Behind the hopper of a blasting cabinet, a slurry pump hangs in a well of its own. Take x from the cabinet's middle, y back from the hopper's upright back, z up from the floor. A throat in that back, x ±140 and z 180 to 340, feeds the well; slurry stands to z 380. The pump's axis is at y 151. Its Ø250 casing must lift straight out. It hangs from a steel deck whose squeezed gasket seats at z 658.4, with M8 bolts at x ±163, y 36 and 136. Deck, pump and motor come to about 52 kg, 510 N; assume the well may carry it all. The motor's Ø200 flange, just under the deck, has its axis at x 229, y 283 and can slide 15 mm toward the pump. Two G1 drains leave through the left side at y 106, z 204 and 300. Grit is always moving in here: a jet from the pump stirs it up off the floor, where a bonded 10 mm rubber mat takes the wear. We need 200 a year.

Inside, the well is 280 wide with a half-round back about the pump's axis, which leaves 15 mm round the casing as it is lifted. The round back also makes room for the motor. A square corner would lie 84 mm from the motor's axis, inside its 100 mm flange radius; the round one clears it by 3 mm with the motor slid fully in.

The floor is level with the throat's, so there is no step to hold grit. The hopper's back closes the front, so there the well has side flanges up to 32 mm wide to bond by. They taper to nothing at the floor, because the hopper's sides close in to the throat's width there and leave nothing to bond a flange to. The floor meets the hopper with only its 6 mm edge, which is too little under 200 mm of slurry. So I lay that seam over from outside with 100 mm glass tape and resin, half on each part, along the floor and up both sides to z 276, where the flanges are full width. It takes half a metre of tape a cabinet. At the top, flanges 10 mm thick and 32 wide take the deck's bolts. The drain holes are 34 mm, for G1 connectors.

I lay 6 mm of glass mat and epoxy by hand over a three-piece plug. Its wedge-shaped middle draws out first toward the hopper and frees the other two, so the walls can stand upright without draft.

CAD program (build123d, mm):

```python
"""Pump well. Here y = 0 is the cabinet's front; the hopper's upright back is at y = 854."""

from build123d import *

PX = (1, 0, 0)
NX = (-1, 0, 0)
PY = (0, 1, 0)
NY = (0, -1, 0)
DEPTH = 860
WALL = 6  # laminate of body and hopper
SUMP_Z = 180
WELL_R = 140
PUMP_Y = 1005
DECK_Z = 660
WELL_FLANGE = 32
WELL_FLANGE_T = 10
TANK_HOLE = 34
PACKING_SET = 1.6
WELL_TOP = DECK_Z - PACKING_SET
WELL_BOLTS = [(x, y) for x in (-163, 163) for y in (890, 990)]
DRAINS = [(960, 204), (960, 300)]  # (y, z) in the well's left wall: slurry, water
CLEAR = {4: 4.5, 5: 5.5, 6: 6.6, 8: 9, 10: 11}
CUT = Mode.SUBTRACT


def at(origin, z_dir, x_dir=None):
    """A place whose z points along z_dir."""
    return Plane(origin=origin, x_dir=x_dir or (PY if z_dir[0] else PX), z_dir=z_dir).location


def both_halves(*half):
    """A section that is the same at both sides of its upright axis."""
    return [*half, *[(-x, y) for x, y in reversed(half)]]


DRAIN_PORTS = [at((-WELL_R - WALL, y, z), NX) for y, z in DRAINS]
WELL_HOLES = [(CLEAR[8], WELL_FLANGE_T, [Pos(x, y, WELL_TOP) for x, y in WELL_BOLTS]), (TANK_HOLE, WALL, DRAIN_PORTS)]


def drill_through(holes):
    """Drills the piece that is being built."""
    for diameter, wall, places in holes:
        with Locations(*places):
            Hole(diameter / 2, wall + 1)


def well_outline(z, radius, reach):
    """Round behind the pump, and square for reach toward the hopper."""
    with BuildSketch(Plane((0, PUMP_Y, z))) as outline:
        Circle(radius)
        Rectangle(2 * radius, reach, align=(Align.CENTER, Align.MAX))
    return outline.sketch


holes = WELL_HOLES

reach, side = PUMP_Y - DEPTH + WALL, WELL_R + WALL
with BuildPart() as well:
    extrude(well_outline(SUMP_Z - WALL, side, reach), WELL_TOP - SUMP_Z + WALL)
    with BuildSketch(Plane((0, DEPTH - WALL, WELL_TOP))):  # flange for the pump deck
        Rectangle(2 * (side + WELL_FLANGE), reach, align=(Align.CENTER, Align.MIN))
    extrude(amount=-WELL_FLANGE_T)
    with BuildSketch(Plane.XZ.offset(-DEPTH)):  # flange that is bonded to the hopper's back; where it tapers, and along the floor, glass tape covers the seam
        Polygon(*both_halves((side, SUMP_Z), (side + WELL_FLANGE, SUMP_Z + 3 * WELL_FLANGE), (side + WELL_FLANGE, WELL_TOP)), align=None)
    extrude(amount=WALL, dir=NY)
    extrude(well_outline(SUMP_Z, WELL_R, reach), WELL_TOP - SUMP_Z - WALL, mode=CUT)
    extrude(well_outline(WELL_TOP, WELL_R, reach - WELL_FLANGE_T), -WALL, mode=CUT)  # the pump goes down through here
    drill_through(holes)

result = well.part
```
